- Gas housing of a diaphragm shut-off valve for acetylene at 1.5 bar, rated 17 bar. No copper, silver or brass.
- Heights are from the mounting face. The gas line's axis is at 11 mm.
- Tubes of 6.35 x 0.89 are orbitally welded on, 20.5 either side of the middle. The welding head needs 6.35 of straight tube at each side of the seam.
- Two M5 screws from below, 25.4 apart across the line, reach 7.5 in.
- Plastic seat ring: 8.08 outside, 4.6 bore, 4.25 high, top at 34.75, with a 0.8 chamfer on its upper edge. Gas comes up through it and must not lift it.
- Diaphragm 21.5 in diameter; its rim lies at 34.5 and its middle moves over a 19 mm opening.
- Bonnet flange 21.9, pressed down by a nut with M27 x 1.5 thread, lower edge at 26.6, greased and tightened to 40 N m.
- 2,000 a year.

The gas and the tube welds both point to 316L. The body is turned from 42 mm bar, which just contains both weld stubs, so they are milled from the solid and need no weld of their own. Each stub is 6.5 mm long for the welding head.

The inlet drilling meets a 4.6 mm hole that rises to the seat. Gas leaves through a ring-shaped room between the seat's wall and the 19 mm bore. That room is 4.5 mm wide, so the outlet hole is 4 mm. That leaves 2.95 mm of metal to the inlet hole and 1.25 mm to the seat's pocket.

The seat is pressed into an 8 mm pocket, and the wall's thin top is bent in over its chamfer. The wall ends 0.4 mm below the seat's face, so the diaphragm never touches steel as the plastic beds in.

A 22 mm recess centres the diaphragm and bonnet. The nut's pull, about 9.9 kN with a greased thread (40 N m / (0.15 x 27 mm)), puts about 46 MPa in the wall round the room. Pressure at 17 bar adds about 5 MPa.

The part in CadQuery (millimetres):

```python
"""Valve body. The top of the seat's wall is bent in over the seat's chamfer."""

import cadquery as cq

CORE, PILOT = {4: 3.3, 5: 4.2, 6: 5, 8: 6.8}, 3  # tap drills, and how far they go past a blind thread
TUBE = 6.35
BORE = 4.6
WELD_STUB = 6.5
BODY_H, AXIS, BODY_TOP, MOUNT_Y, MOUNT_DEEP = 22, 11, 36, 12.7, 9
BOSS_PITCH = 1.5
RELIEF = 3
RELIEF_DEEP, DRILLED_TO = 1.6, AXIS - 2.5  # a relief's diameter is so many pitches under its thread
LEDGE = 34.5
VALVE_D, VALVE_END, VALVE_BOSS, VALVE_RIM, VALVE_ROOM = 42, 14 + WELD_STUB, 27, 22, 19
VALVE_FLOOR, VALVE_OUT, VALVE_OUT_X = 32.5, 4, 7.25
SEAT_D, SEAT_Z, SEAT_H, SEAT_EDGE, SEAT_WALL, STAKE = 8, 30.5, 4.25, 0.8, 10, 0.4
WALL_TOP = SEAT_Z + SEAT_H - SEAT_EDGE + STAKE  # the seat stands 0.4 over its wall, so the diaphragm can follow it down as it beds in


def step(d, z0, z1):
    """A cylinder on the z axis."""
    return cq.Workplane("XY", origin=(0, 0, z0)).circle(d / 2).extrude(z1 - z0)


def cross(d, x0, x1):
    """A cylinder along x, at the height of the weld stubs."""
    return cq.Workplane("YZ", origin=(x0, 0, AXIS)).circle(d / 2).extrude(x1 - x0)


def gas_body(d, end, boss, out_x):
    """A round body with two weld stubs, a threaded boss, and the cross drillings that meet its inlet and outlet."""
    mounts = cq.Workplane("XY").pushPoints([(0, -MOUNT_Y), (0, MOUNT_Y)])
    return (
        step(d, 0, BODY_H)
        .intersect(cq.Workplane("XY").box(2 * (end - WELD_STUB), 2 * d, BODY_H, centered=(True, True, False)))
        .union(step(boss - RELIEF_DEEP * BOSS_PITCH, BODY_H, BODY_H + RELIEF))
        .union(step(boss, BODY_H + RELIEF, BODY_TOP).faces(">Z").edges().chamfer(1))
        .union(cross(TUBE, -end, end))
        .cut(cross(BORE, -end, 0))
        .cut(cross(BORE, out_x, end))
        .cut(mounts.circle(5 / 2).extrude(MOUNT_DEEP))
        .cut(mounts.circle(CORE[5] / 2).extrude(MOUNT_DEEP + PILOT))
    )


# the seat's pocket, narrowed at the top where the wall is bent in
pocket = (
    cq.Workplane("XZ")
    .polyline([
        (0, SEAT_Z),
        (SEAT_D / 2, SEAT_Z),
        (SEAT_D / 2, WALL_TOP - STAKE),
        (SEAT_D / 2 - STAKE, WALL_TOP),
        (SEAT_D / 2 - STAKE, BODY_TOP),
        (0, BODY_TOP),
    ])
    .close()
    .revolve(360, (0, 0, 0), (0, 1, 0))
)

result = (
    gas_body(VALVE_D, VALVE_END, VALVE_BOSS, VALVE_OUT_X)
    .cut(step(VALVE_RIM, LEDGE, BODY_TOP))
    .cut(step(VALVE_ROOM, VALVE_FLOOR, BODY_TOP))
    .union(step(SEAT_WALL, VALVE_FLOOR, WALL_TOP).faces(">Z").edges().chamfer(0.35))
    .cut(pocket)
    .cut(step(BORE, DRILLED_TO, BODY_TOP))
    .cut(step(VALVE_OUT, DRILLED_TO, BODY_TOP).translate((VALVE_OUT_X, 0, 0)))
)
```
